In a robot's wrist this piece joins the last motor, its gear and the wrist head. The motor is mounted on it at the bench and then pushed into the head.

Datum: the head's front face; forward is positive.

- Head: bore 52 mm, 7.3 mm deep; six M3 threads on a 57 mm circle, the first 30° from the line straight across the cheeks.
- Motor: flange face at −7 mm, pilot 30 × 2.5 mm, four M3 screws from behind on 46 mm, the first 45° from that line.
- Gear: seat at +5 mm, pilot 40 mm and 6.5 mm long, flange 64 mm across. Its six screws pass through to the head.
- The gear is open toward the motor, and its grease must stay in. The motor has its own shaft seal.
- The wrist swings between cheeks 60 mm apart.
- Peaks from the gear: 18 N m of torque, 29 N m of bending.
- The rim is visible.

600 a year.

Everything here is round and has to be coaxial, so the piece is turned from 6061-T6 bar, then drilled, grooved and flatted on the mill. Painting suits the visible rim.

It is a stepped ring 12 mm long. A 52 mm spigot centres it in the head, a 30 mm bore takes the motor's pilot, and a 40 mm bore, 7 mm deep, takes the gear's. The flange is 64 mm across and 5 mm thick. The gear's six screws clamp it against the head, so it needs none of its own there.

Grease could creep out along two faces. Each has a groove 1.5 mm deep for a 2 mm O-ring, which squeezes the ring by a quarter. The motor's threads are blind and stop about 1.5 mm short of the front groove, so they open no path.

Two flats, 55 mm apart, leave 2.5 mm to each cheek. The outer screw holes keep about 1 mm of metal at the flats.

The model, in FreeCAD:

```python
"""A6 adapter.

z points forward, and the head's front face lies at z = 47. The cheeks lie toward +x and -x.
"""

import math

import FreeCAD as App
import Part
from FreeCAD import Vector

LEAD_IN = 0.5
FIT = 0.02  # a spigot's radius is so much smaller than its seat's
PITCH = {3: 0.5, 4: 0.7, 5: 0.8, 6: 1, 12: 1, 16: 1.5, 24: 1.5}
CLEAR = {3: 3.4, 4: 4.5, 5: 5.5, 10: 11}


def polar(radius, angle):
    return radius * math.cos(math.radians(angle)), radius * math.sin(math.radians(angle))


def bolt_circle(d, count, start=0):
    return tuple(polar(d / 2, start + 360 * k / count) for k in range(count))


def turned(profile):
    """A closed profile of (radius, height), revolved about the z axis."""
    points = [Vector(r, 0, z) for r, z in profile]
    face = Part.Face(Part.makePolygon(points + points[:1]))
    return face.revolve(Vector(0, 0, 0), Vector(0, 0, 1), 360)


def ring(bore, d, start, end):
    return turned([(bore / 2, start), (d / 2, start), (d / 2, end), (bore / 2, end)])


def tapped_hole(d, depth):
    """A blind tapped hole that goes up from z = 0, with the deeper drill that goes first."""
    pilot, deep = d - PITCH[d], depth + 2 * PITCH[d]
    return turned([(0, -0.5), (d / 2, -0.5), (d / 2, depth), (pilot / 2, depth), (pilot / 2, deep),
                   (0, deep + pilot / 2 * math.tan(math.radians(20)))])


WRIST_HALF = 27.5
WRIST_FRONT = 47
WRIST_NOSE_R = 32

A6_PILOT_D = 40
A6_FLANGE_SPOTS = bolt_circle(57, 6, 30)

MOTOR_PILOT_D = 30
MOTOR_SPOTS = bolt_circle(46, 4, 45)
A6_SEAT = 52
A6_MOTOR_FACE = 40
HEAD_SEAT_D = 52

bore_r = MOTOR_PILOT_D / 2
spigot_r = HEAD_SEAT_D / 2 - FIT
pilot_r = A6_PILOT_D / 2
ADAPTER_PROFILE = [
    (bore_r, A6_MOTOR_FACE + LEAD_IN),
    (bore_r + LEAD_IN, A6_MOTOR_FACE),
    (spigot_r - LEAD_IN, A6_MOTOR_FACE),
    (spigot_r, A6_MOTOR_FACE + LEAD_IN),
    (spigot_r, WRIST_FRONT),
    (WRIST_NOSE_R, WRIST_FRONT),
    (WRIST_NOSE_R, A6_SEAT),
    (pilot_r + LEAD_IN, A6_SEAT),
    (pilot_r, A6_SEAT - LEAD_IN),
    (pilot_r, A6_SEAT - 7),
    (bore_r, A6_SEAT - 7),
]
CORD, CORD_GROOVE = 2, (2.7, 1.5)
O_RINGS = ((A6_MOTOR_FACE, 1, 34), (A6_SEAT, -1, 44))  # level, direction into the metal, inner diameter

width, depth = CORD_GROOVE
adapter = turned(ADAPTER_PROFILE)

cuts = [tapped_hole(3, 7.5).translated(Vector(x, y, A6_MOTOR_FACE)) for x, y in MOTOR_SPOTS]
cuts += [Part.makeCylinder(CLEAR[3] / 2, A6_SEAT - WRIST_FRONT + 1, Vector(x, y, WRIST_FRONT - 0.5))
         for x, y in A6_FLANGE_SPOTS]
cuts += [ring(d + CORD - width, d + CORD + width, *sorted((level - inward, level + inward * depth)))
         for level, inward, d in O_RINGS]
adapter = adapter.cut(cuts)

# what the wrist's pieces lose on both sides, to swing between the fork's cheeks
between_cheeks = Part.makeBox(2 * WRIST_HALF, 2 * WRIST_NOSE_R + 2, A6_SEAT - A6_MOTOR_FACE + 2,
                              Vector(-WRIST_HALF, -WRIST_NOSE_R - 1, A6_MOTOR_FACE - 1))
adapter = adapter.common(between_cheeks).removeSplitter()

result = adapter
Part.show(result)
```
